The body of this trailer jack gets welded to the trailer's tongue, which is made for a 63.5 mm square section. A 57.15 mm square tube slides inside it.

Measure from the body's upper end, where a top plate is joined on. The sliding tube's upper end is 34 mm below that when drawn in and 415 mm below when extended, and at least 90 mm must still be guided. Drawn in, a 15.9 mm cross pin that sticks out of the sliding tube has its axis at 519 mm; the body has to stay above it. A grease nipple with a serrated shank, 6.1 mm over the serrations, is driven in 22 mm below the upper end, in the middle of one face.

The trailer pulls down on the body and the top plate holds it up, with 35.6 kN between them. It stands in rain and road salt. Quantity: 20,000 a year.

With 63.5 mm outside and a 57.15 mm tube sliding inside, a 2.9 mm wall leaves 0.55 mm of play. Stock tube in S355 does this if its inside seam is scarfed flush and its inside is sized. The load is light for it: 35,600 N on 680 mm² is 52 MPa.

The length has little freedom. Guidance at full extension asks for 415 + 90 = 505 mm, and the top of the pin comes at 511 mm. I saw it to 510 mm, which gives 95 mm of overlap and clears the pin by 1 mm.

The only other feature is a 6 mm hole through one wall, 22 mm from the upper end. It is reamed, because the nipple's shank holds by a bite of just 0.1 mm. The tube is welded to the top plate and the two are zinc plated together; the installer grinds the zinc off where he welds.

The model, in CadQuery:

```python
"""Outer tube, with its lower end at z = 0 and its upper end, the brief's datum, at z = 510.

Each _Z is a height above the ground with the jack drawn in.
"""

import cadquery as cq

TUBE_CORNER = 6
WALL = 2.9
OUTER_W, OUTER_L, OUTER_Z = 63.5, 510, 54  # the standard 2.5 in weld-on face
NIPPLE_Z = 542
NIPPLE_D = 6


def square_tube(width, length):
    outer = cq.Workplane("XY").rect(width, width).extrude(length).edges("|Z").fillet(TUBE_CORNER)
    bore = (
        cq.Workplane("XY")
        .rect(width - 2 * WALL, width - 2 * WALL)
        .extrude(length)
        .edges("|Z")
        .fillet(TUBE_CORNER - WALL)
    )
    return outer.cut(bore)


nipple_hole = (
    cq.Workplane("YZ", origin=(-OUTER_W / 2, 0, NIPPLE_Z - OUTER_Z))
    .circle(NIPPLE_D / 2)
    .extrude(2 * WALL)
)

result = square_tube(OUTER_W, OUTER_L).cut(nipple_hole)
```
